In the side of a robot's wrist, two parallel shafts 104 mm apart each carry a 26-tooth gear of module 2, and this part links them from midway so that both turn the same way. Distances along the shafts run from the wrist's centre plane: the mating teeth lie between 85 and 97 mm, in a room from 72 to 110 mm. It turns on a fixed pin with a double-row ball bearing, 35 mm outside and 15.9 mm wide, whose inner face is at 82 mm. The pin is 30 mm thick up to 79 mm. The drive reverses, passes 23 N m at peak and runs at up to 2,400 rpm in packed grease, with 0.12 mm of backlash in each mesh. One is needed per robot, 1,000 a year; flanks can't be ground.

Three gears in line at 52 mm centres must all have 26 teeth. Each mesh pushes with 23 / 0.026 = 885 N. On an idler both forces point the same way, so the bearing takes 1,770 N. Each tooth also bends both ways in every turn, which calls for a hardened case on a tough core: 16MnCr5.

The bearing sits inside the gear, under the teeth, so the load doesn't tilt it. Its outer ring is pressed 0.02 mm into a 34.98 mm bore, between a shoulder at 82 mm and a circlip groove at 97.9 mm. The shoulder's 31 mm bore clears the pin. Six millimetres of steel remain between bore and tooth root.

The teeth are 12 mm wide, like their mates. Hubs of 44 mm on both sides hold the rest of the bearing and stay below the root, so the hob passes.

The model, in CadQuery:

```python
"""Idler gear."""

import math
import cadquery as cq


def polar(r, angle):
    return r * math.cos(math.radians(angle)), r * math.sin(math.radians(angle))


EDGE_BREAK = 0.5
LIGHT_PRESS = 0.01
BACKLASH = 0.06  # off this gear's teeth
MODULE, TEETH, Z0, Z1 = 2, 26, 85, 97
IDLER_SEAT, IDLER_WIDTH = 82, 15.9
IDLER_TOP = IDLER_SEAT + IDLER_WIDTH
START, END = 80, 102
HUB_R = 44 / 2
TIP_R = 56 / 2
BORE_R = 31 / 2
SEAT_R = (35 - 2 * LIGHT_PRESS) / 2
RECESS_R, RECESS_WIDTH = 37 / 2, 1.6


def half_tooth(module, teeth, r, backlash):
    """Half the angle of a 20 degree involute tooth at that radius."""
    pitch, pressure = module * teeth / 2, math.radians(20)
    roll = math.acos(min(1, pitch * math.cos(pressure) / r))
    return math.degrees((math.pi * module / 2 - backlash) / (2 * pitch) + math.tan(pressure) - pressure - math.tan(roll) + roll)


def flank(module, teeth, backlash, low=-1.25, high=1.25, count=5):
    """(radius, half angle) up one flank."""
    pitch = module * teeth / 2
    root, tip = pitch + low * module, pitch + high * module
    foot = max(root, pitch * math.cos(math.radians(20)))
    radii = [root] * (foot - root > 1e-6) + [foot + (tip - foot) * k / (count - 1) for k in range(count)]
    return [(r, half_tooth(module, teeth, r, backlash)) for r in radii]


# the turned blank, (radius, z): up the outside, down the inside
blank = (
    cq.Workplane("XZ")
    .polyline([
        (HUB_R - EDGE_BREAK, START),
        (HUB_R, START + EDGE_BREAK),
        (HUB_R, Z0),
        (TIP_R, Z0),
        (TIP_R, Z1),
        (HUB_R, Z1),
        (HUB_R, END - EDGE_BREAK),
        (HUB_R - EDGE_BREAK, END),
        (SEAT_R + EDGE_BREAK, END),
        (SEAT_R, END - EDGE_BREAK),
        (SEAT_R, IDLER_TOP + RECESS_WIDTH),
        (RECESS_R, IDLER_TOP + RECESS_WIDTH),
        (RECESS_R, IDLER_TOP),
        (SEAT_R, IDLER_TOP),
        (SEAT_R, IDLER_SEAT),
        (BORE_R, IDLER_SEAT),
        (BORE_R, START + EDGE_BREAK),
        (BORE_R + EDGE_BREAK, START),
    ])
    .close()
    .revolve(360, (0, 0), (0, 1))
)

# the gaps between the teeth; a tooth stands on +x
step, side = 360 / TEETH, flank(MODULE, TEETH, BACKLASH)
one = [polar(r, a) for r, a in side]
other = [polar(r, step - a) for r, a in side]
gap = (
    cq.Workplane("XY", origin=(0, 0, Z0))
    .moveTo(*one[0])
    .lineTo(*one[1])
    .threePointArc(one[3], one[5])
    .lineTo(*other[5])
    .threePointArc(other[3], other[1])
    .lineTo(*other[0])
    .close()
    .extrude(Z1 - Z0)
)

result = blank
for k in range(TEETH):
    result = result.cut(gap.rotate((0, 0, 0), (0, 0, 1), k * step))
```
